At the rear end of a robot's forearm, a 15 mm shaft takes the drive for the tool axis. It needs a gear, 3,000 a year.

Zero is the front face of the ball bearing (15 × 28 × 7) at the shaft's end. Its inner ring is 19.1 across, and your gear holds it in place. A circlip on the shaft holds your gear at 15. The housing wall behind the gear stands at 1. The pinion has 44 teeth of module 2, spans 4 to 17, and is 93 mm away. The shaft is ground to 15.011 under bearing and gear. The key is 5 × 5 × 14, centred at 7.5, and stands out 2.

The gear carries 13 N m, 33 at peak, at up to 3,600 rpm in grease. Tooth flanks can't be ground.

Between bearing and circlip there are 15 mm, and the gear fills them. The teeth take 11, from 4 to 15, all within the pinion's width. The remaining 4 are a hub of 19, small enough to press on the bearing's inner ring alone. The hub also keeps the toothed disc 3 off the housing wall.

At 93 mm the gear has 49 teeth. The keyway is deeper than the thin hub's wall and slots it open. The torque is therefore carried in the disc.

The gear is hobbed from 16MnCr5 and case-hardened. The bore is ground to 14.98, a firm press on the shaft, 0.031 tight. The teeth are cut about 0.09 thin, 0.04 for backlash and 0.05 for the quench.

CAD program (CadQuery, mm):

```python
"""J6 gear. The bearing's front face, the brief's zero, lies at z = 152; z runs toward the circlip."""

import math
import cadquery as cq

LEAD = 0.5  # lead-in chamfers
TIGHT = 0.02  # for a press: added to a shaft's diameter or taken off a bore's
SMALL_KEY = (5, 5, 14)  # DIN 6885-1: width, height, length
KEY_DEPTH = 3  # in the shaft
BACKLASH, QUENCH_ALLOWANCE = 0.02, 0.001

module, teeth, band = 2, 49, (156, 167)
hub_d, start = 19, 152
bore = 15 - TIGHT


def polar(r, angle):
    return r * math.cos(math.radians(angle)), r * math.sin(math.radians(angle))


def half_tooth(module, teeth, r, backlash=BACKLASH):
    """Half the angle that a 20 degree involute tooth spans at a radius."""
    pitch_r, pressure = module * teeth / 2, math.radians(20)
    roll = math.acos(min(pitch_r * math.cos(pressure) / r, 1))
    return math.degrees((math.pi / 2 - backlash) / teeth + math.tan(pressure) - pressure - math.tan(roll) + roll)


def toothed(module, teeth, start, end, backlash=BACKLASH):
    """A spur gear's body, with a tooth on +x."""
    root, tip = module * (teeth / 2 - 1.25), module * (teeth / 2 + 1)
    middle = 0.6 * root + 0.4 * tip

    def at(r, side, tooth):
        return polar(r, 360 * tooth / teeth + side * half_tooth(module, teeth, r, backlash))

    profile = cq.Workplane("XY", origin=(0, 0, start)).moveTo(*at(root, -1, 0))
    for k in range(teeth):
        if k:
            profile = profile.lineTo(*at(root, -1, k))
        profile = (
            profile.threePointArc(at(middle, -1, k), at(tip, -1, k))
            .lineTo(*at(tip, 1, k))
            .threePointArc(at(middle, 1, k), at(root, 1, k))
        )
    return profile.close().extrude(end - start)


# each tooth of a spur gear that is quenched is thinned, in modules
thinning = BACKLASH + QUENCH_ALLOWANCE * teeth / 2

hub = cq.Workplane("XY", origin=(0, 0, start)).circle(hub_d / 2).extrude(band[0] - start)
piece = (
    toothed(module, teeth, *band, thinning)
    .union(hub)
    .faces("<Z")
    .workplane(origin=(0, 0, start))
    .hole(bore)
)

# lead-ins on the hub's end and on both ends of the bore
piece = piece.faces("<Z").edges().chamfer(LEAD)
piece = piece.edges(cq.selectors.NearestToPointSelector((0, 0, band[1]))).chamfer(LEAD)

keyway_top = bore / 2 + SMALL_KEY[1] - KEY_DEPTH + 0.2
keyway = cq.Workplane("XY", origin=(0, 0, start)).box(
    keyway_top, SMALL_KEY[0], band[1] - start, centered=(False, True, False)
)

result = piece.cut(keyway)
```
